A test rig swivels endlessly on a hollow post, and its leads pass through a capsule slip ring below the post. This part holds the slip ring's fixed body. Measure from the swivel axis and from the feet of two hanging pillars (z = 0, up positive).

- Pillars: 9 mm across, with M3 threads at x ±27, y 8, reached only from below.
- Slip ring: body 22 mm across, hanging 16.7 mm below a 44.5 mm flange. The flange's underside lies at z = 0. It has three M3 clearance holes on a 35 mm circle, the first toward +y, with screws from above.
- The slip ring's rotor enters a soft sleeve in the post as this part is raised. The body must then settle in line with it, from up to 0.3 mm aside.
- Load: 17 g, and 0.01 N m of drag.
- Side walls stand 31.9 mm from the axis at y 8.
- Dry, indoors. Two a year.

The load is tiny; alignment is the real task. A flat plate is enough, printed solid in PETG, 5 mm thick so that it takes 4 mm brass inserts for the slip ring's screws.

The plate is a 46 mm disc, which carries the whole flange, crossed by an 8 mm bar that reaches both pillars. The bar's round ends stop 31 mm from the axis, just short of the walls. The central hole is 22.3 mm for the 22 mm body.

The two pillar holes are 3.8 mm for M3 screws. With the screws slack, the plate can shift 0.4 mm any way, so the rotor in its sleeve pulls the body into line, and then the screws are tightened. Close holes would force any error of the printed pillars into the slip ring's bearings.

The insert holes leave 3.5 mm of plate outside them and over 4 mm toward the central hole.

The part in CadQuery (millimetres):

```python
"""Sensor bridge. z is from the bench: the pillars' feet, and so the plate's top, are at z = 26.5."""

import cadquery as cq


def both(points):
    """Each point and its mirror image across the first coordinate."""
    return [(side * x, *rest) for x, *rest in points for side in (1, -1)]


M3_INSERT = 4
DECK_TOP, DECK_T, DECK_R, DECK_PLAY = 26.5, 5, 23, 0.3  # sensor bridge
BRIDGE_SCREWS = both([(27, 8)])
BRIDGE_EAR_D = 8
BRIDGE_HOLE = 3.8  # with its screws slack, the slip ring's rotor centres the bridge on the post
SLIP_D = 22
SLIP_PCD = 35

screw_x, screw_y = BRIDGE_SCREWS[0]

bridge = (
    cq.Workplane("XY", origin=(0, 0, DECK_TOP))
    .circle(DECK_R)
    .extrude(-DECK_T)
    .pushPoints([(0, screw_y)])
    .slot2D(2 * screw_x + BRIDGE_EAR_D, BRIDGE_EAR_D)
    .extrude(-DECK_T)
    .pushPoints([(0, 0)])
    .hole(SLIP_D + DECK_PLAY)
    .pushPoints(BRIDGE_SCREWS)
    .hole(BRIDGE_HOLE)
    .polarArray(SLIP_PCD / 2, 90, 360, 3)
    .hole(M3_INSERT)
)

result = bridge
```
